Please design the bar under the tail end of a floating drone's hull. It carries two plug-in legs and half of a payload release.

Datum: the bar's middle, with z = 0 on the flat underside of the hull and x across.
- Hull: two M3 bolts come down through it at x = ±26, heads held inside, 13 mm long below the hull.
- Legs: their mouths are at x = ±55. Each tenon is 22 wide, 7 thick and 22 long, its top at z = -1.7. Sprung barbs on both sides stand 1 mm proud, 17.3 to 22 mm in from the mouth.
- Release: two M3 screws from below at x = ±12. They must not pierce the hull.

A hard landing pushes each foot up with 140 N, 59 mm outboard of the mouth, while the payload pulls down with 70 N. Salt water. 100 a year.

The legs' sockets, the barbs' windows and the nut traps would make a costly mould for 100 pieces, so the bar is printed in PA12, on the face that meets the hull.

It is 110 x 30 x 8 mm, and thickens to 11.5 over the last 25 mm at each end. There a pocket 22.4 wide, 7.4 high and 22.2 deep takes the tenon with 0.2 mm of play a side. A landing levers the tenon by 140 N x 59 mm = 8.3 N m. The pocket's roof is only 1.5 mm, because the hull lies against it; its floor, which has no such backing, is 2.6 mm. Windows through the side walls let the barbs spring out.

The hull's bolts take nuts from below, in 9 mm recesses that admit a socket.

The release's nuts drop into hexagonal traps 2.7 deep in the top face, and the hull shuts them in. The payload pulls them onto 5.3 mm of nylon, and the hull needs no extra holes.

CAD program (build123d, mm):

```python
"""Rear brace."""

from build123d import *

M3_CLEAR = 3.4
BRACES = {"Front": (95, 67, 32), "Rear": (-101, 55, 26)}  # y, half length, half the bolts' spacing
BRACE_W, BRACE_T, SOCKET_T, SOCKET_LONG, SOCKET_ROOF, BRACE_NUT_SEAT = 30, 8, 11.5, 28, 1.5, 6.5
PAYLOAD_SCREWS, PAYLOAD_TRAP, M3_TRAP = 24, 2.7, 5.9  # two nuts in each brace take the rail of a payload release; a nut's trap across the flats
LEG_W, LEG_T = 22, 7  # wide and thick at the root, so that sintered nylon bears a landing at 1 m/s with the payload
TENON_LONG = 22
BARB_LONG = 4
LEG_PLAY = 0.2
DOWN = (Align.CENTER, Align.CENTER, Align.MAX)
SIDES = (1, -1)


def brace(half, bolt):
    """Bolted under the floor (z = 0), with sealant round its bolts; each end is a closed socket for a leg's tenon, with windows for its barbs."""
    socket, slot = min(SOCKET_LONG, half - bolt - 4), LEG_T + 2 * LEG_PLAY
    with BuildPart() as bar:
        Box(2 * half, BRACE_W, BRACE_T, align=DOWN)
        with Locations(*[(s * (half - socket / 2), 0) for s in SIDES]):
            Box(socket, BRACE_W, SOCKET_T, align=DOWN)
        with Locations(*[(s * (half - (TENON_LONG + LEG_PLAY) / 2), 0, -SOCKET_ROOF) for s in SIDES]):
            Box(TENON_LONG + LEG_PLAY, LEG_W + 2 * LEG_PLAY, slot, align=DOWN, mode=Mode.SUBTRACT)
        chamfer([e for e in bar.edges().filter_by(Axis.Z) if abs(e.center().X) > half - 0.1 and abs(e.center().Y) < BRACE_W / 2 - 0.1], 0.8)
        with Locations(*[(s * (half - TENON_LONG + BARB_LONG / 2 + LEG_PLAY), 0, -SOCKET_ROOF) for s in SIDES]):
            Box(BARB_LONG + 4 * LEG_PLAY, BRACE_W, slot, align=DOWN, mode=Mode.SUBTRACT)
        with GridLocations(2 * bolt, 0, 2, 1):
            Hole(M3_CLEAR / 2)
            with Locations((0, 0, -BRACE_NUT_SEAT)):  # room for a socket on the nut
                Cylinder(9 / 2, SOCKET_T, align=DOWN, mode=Mode.SUBTRACT)
        with GridLocations(PAYLOAD_SCREWS, 0, 2, 1):
            Hole(M3_CLEAR / 2)
        with BuildSketch():  # the hull shuts the payload's nuts in their traps
            with GridLocations(PAYLOAD_SCREWS, 0, 2, 1):
                RegularPolygon(M3_TRAP / 2, 6, major_radius=False)
        extrude(amount=-PAYLOAD_TRAP, mode=Mode.SUBTRACT)
    return bar.part


result = brace(*BRACES['Rear'][1:])
```
